This pin sits across the rocking yoke of a breaker's handle. It holds two switching springs, resets the tripped mechanism and ends the handle's swing. x is from the pin's middle.
- Yoke legs: x ±14.5 to ±16, with 4.1 mm holes; the pin goes in from one side and must stay for good
- The yoke's web lies 3.8 mm from the pin's axis
- Spring hooks of 1.9 mm wire at x ±9.1, an estimated 177 N each at most; they must not wander
- At x 0 it pushes and slides on a steel horn. With 150 N on the handle that is 150 x 65.2 / 30 = 326 N
- Frame edges, x ±16.2 to ±18.2, stop the pin's ends; contact 2.8 mm from the axis, 163 N each
- Case walls at x ±19
- 100,000 a year, for the life of the breaker

I cold head the pin from 16MnCr5 and case harden the middle, where the horn slides. The ends stay soft, so that the second head can be riveted once the pin is through the yoke.

Both heads are 5.6 mm across and 1.6 mm long. They hold the pin in the legs and overlap the frame's edges by 1.4 mm, which makes them the handle's stops.

Rolled grooves, 3.4 mm in diameter and 1.6 mm wide, keep the hooks in place. On the plain 4 mm pin a hook would reach 3.9 mm from the axis and touch the web; here it reaches 3.6 mm.

The groove is the weakest section. The springs bend it with 177 x 6.15 = 1,089 N mm and the horn with 163 x 6.95 = 1,133 N mm. Even if both pulled in one line, that is 2,222 / 3.86 = 576 MPa, which calls for a hardened alloy steel.

The part in FreeCAD (millimetres):

```python
"""Anchor pin. Carries the main springs and resets the cradle; its heads stop on the frame.

Drawn along z, which is the brief's x, from the pin's middle.
"""

import FreeCAD as App
import Part
from FreeCAD import Vector

SHEET = 1.5
PIN_D = 4
TENON_D = 3
SPRING_X = 9.1
YOKE_X = 14.5
HOOK_D = 3.4
ANCHOR_HEAD = (5.6, 1.6)


def round_piece(profile):
    """A piece about z, from (diameter, z) points."""
    points = [(0, profile[0][1]), *[(d / 2, z) for d, z in profile], (0, profile[-1][1])]
    wire = Part.makePolygon([Vector(x, 0, z) for x, z in points + points[:1]])
    return Part.Face(wire).revolve(Vector(0, 0, 0), Vector(0, 0, 1), 360)


def riveted_end(start, staked, head_d=4.4, head=0.8, d=TENON_D):
    """The end of a tenon from the sheet's far face on: its head, or the stock for it."""
    if staked:
        return [(d, start), (head_d, start), (head_d, start + head)]
    return [(d, start + head * (head_d / d) ** 2)]


HOOK_GROOVE = [(d, SPRING_X + s * 0.8) for d, s in ((PIN_D, -1), (HOOK_D, -1), (HOOK_D, 1), (PIN_D, 1))]
staked = True

grip, (head_d, head) = YOKE_X + SHEET, ANCHOR_HEAD

result = round_piece([(head_d, -grip - head), (head_d, -grip), (PIN_D, -grip), *[(d, -z) for d, z in reversed(HOOK_GROOVE)],
                    *HOOK_GROOVE, *riveted_end(grip, staked, *ANCHOR_HEAD, PIN_D)])
Part.show(result)
```
